This upright carries a camera head and a laser scanner above an outdoor robot, and brings the head's leads up to it. The foot and crown plates that it joins are aluminium. Heights are from the top of the foot plate; plan positions are from the column's centre.

- Crown plate: underside at 253 mm. Its 67 mm hole, where the leads enter the head, is centred 32 mm ahead; its rear edge is 20 mm behind.
- Scanner bracket: two arms 80.2 mm apart, held from each side by M5 screws at 99 and 179 mm, on the centreline.
- Scanner screws limit the room ahead to 25 mm.
- Leads: three of 4 mm come in from behind at 35 mm. Two of 1.5 mm pass straight through to the front there.
- Load: 3 g on the 6.5 kg head at 374 mm and on the 3.7 kg scanner at 139 mm.
- Water inside must run out at the foot.
- 120 a year.

A closed section is stiff both ways and hides the leads, so I saw the column from 80 × 40 × 5 mm box in 6063-T6, which welds and anodises well. The 80 mm width fits between the bracket's arms, and the 40 mm depth ends flush with the crown's rear edge. It is 253 mm long.

A 26 mm hole through front and rear walls at 35 mm passes all five leads. It is also the most stressed section. At 3 g, 191 N acts 339 mm above it and 109 N acts 104 mm above it, together 76 N·m. With about 8,900 mm³ left, that is 8.5 MPa.

At the top, a notch 30 mm wide and 50 mm deep in the front wall lets the head's leads bend forward under the crown's hole. At the foot, slots 14 mm wide and 12 mm high in front and rear drain it. The 5 mm walls take the bracket's M5 threads directly.

CAD program (CadQuery, mm):

```python
"""Turret column."""

import cadquery as cq

SHEET = 3
TUB_TOP = 290
GASKET_GAP = 2
DECK_Z = TUB_TOP + GASKET_GAP
DECK_TOP = DECK_Z + SHEET
TURRET_TOP = 569
TURRET_T = 3
SCANNER_SCREWS = (50, 80)
FOOT_T = 6
COLUMN = (80, 40)
COLUMN_WALL = 5
COLUMN_R = 6
COLUMN_HOLE_D, COLUMN_HOLE_Z, COLUMN_NOTCH, COLUMN_DRAIN = 26, 336, (30, 50), (14, 12)
CROWN_T = 12
CROWN_TOP = TURRET_TOP - TURRET_T
COLUMN_Z = DECK_TOP + FOOT_T
COLUMN_L = CROWN_TOP - CROWN_T - COLUMN_Z
BRACKET_Z = 440

width, depth = COLUMN
bore = (
    cq.Workplane("XY")
    .rect(width - 2 * COLUMN_WALL, depth - 2 * COLUMN_WALL)
    .extrude(COLUMN_L)
    .edges("|Z")
    .fillet(COLUMN_R - COLUMN_WALL)
)
column = cq.Workplane("XY").rect(width, depth).extrude(COLUMN_L).edges("|Z").fillet(COLUMN_R).cut(bore)

notch = (
    cq.Workplane("XZ")
    .center(0, COLUMN_L)
    .slot2D(2 * COLUMN_NOTCH[1], COLUMN_NOTCH[0], 90)
    .extrude(depth)
)
column = column.cut(notch)  # way out for the head's leads, in the front wall

drains = cq.Workplane("XZ").slot2D(2 * COLUMN_DRAIN[1], COLUMN_DRAIN[0], 90).extrude(depth, both=True)
column = column.cut(drains)  # drains, which the weld leaves open

lead_hole = (
    cq.Workplane("XZ")
    .center(0, COLUMN_HOLE_Z - COLUMN_Z)
    .circle(COLUMN_HOLE_D / 2)
    .extrude(depth, both=True)
)
screw_holes = (
    cq.Workplane("YZ")
    .pushPoints([(0, BRACKET_Z - COLUMN_Z + z) for z in (-SCANNER_SCREWS[1] / 2, SCANNER_SCREWS[1] / 2)])
    .circle(2.5)
    .extrude(width, both=True)
)
column = column.cut(lead_hole).cut(screw_holes)

result = column
```
